- Closes the rear end of a trolley's electrics box and lets its cables out. Spray and hose water must stay outside.
- The box is an aluminium channel, 300 mm wide outside and 95 mm high, with 2 mm floor and walls and 2 mm inside bends. Heights are from its underside.
- The lid's gasket lies on the top edge all round. Outside, the lid's rim hangs down to 85 mm.
- Nine cables of 6 to 10 mm leave here, each through an M16 x 1.5 gland with a 19 mm hexagon.
- Units inside stand up to 49 mm high, and the cables pass over them.
- Every gland must take a spanner.
- 60 a year.

Watertight means a welded seam and no loose nuts, so the plate is the same weldable kind of aluminium as the channel, 5052-H32, and the glands screw straight into it. At 4 mm it gives an M16 x 1.5 thread 2.7 turns; the channel's own 2 mm would give barely more than one.

The plate fits inside the channel, 296 mm wide, standing on the floor, with its lower corners rounded to the 2 mm bends. Its top edge is level with the walls at 95 mm, so the gasket has one continuous seat.

All nine holes lie in one row 70 mm high. That clears the 49 mm units below, and the glands' corners end at 81 mm, under the lid's rim. A 30 mm pitch leaves 8 mm between hexagon corners for a spanner. The outline and holes are laser-cut, then tapped.

The part in CadQuery (millimetres):

```python
"""Box back."""

import cadquery as cq

BEND_R = {2: 2, 3: 3, 5: 5}  # inside radius for each thickness
SKIN = 2
BEARER_TOP = 235
BOX_HALF = 150
BOX_H = 95
BOX_END_T = 4
WIRE_Z = 305
REAR_ENTRIES = range(120, -121, -30)
ENTRY_D = 16


def box_end(entries):
    half, r = BOX_HALF - SKIN, BEND_R[SKIN]
    plate = (
        cq.Workplane("XZ")
        .center(0, (SKIN + BOX_H) / 2)
        .rect(2 * half, BOX_H - SKIN)
        .extrude(BOX_END_T)
        .edges("|Y")
        .edges("<Z")
        .fillet(r)
    )
    holes = (
        cq.Workplane("XZ")
        .pushPoints([(x, WIRE_Z - BEARER_TOP) for x in entries])
        .circle(ENTRY_D / 2)  # M16 x 1.5
        .extrude(10, both=True)
    )
    return plate.cut(holes)


result = box_end(REAR_ENTRIES)
```
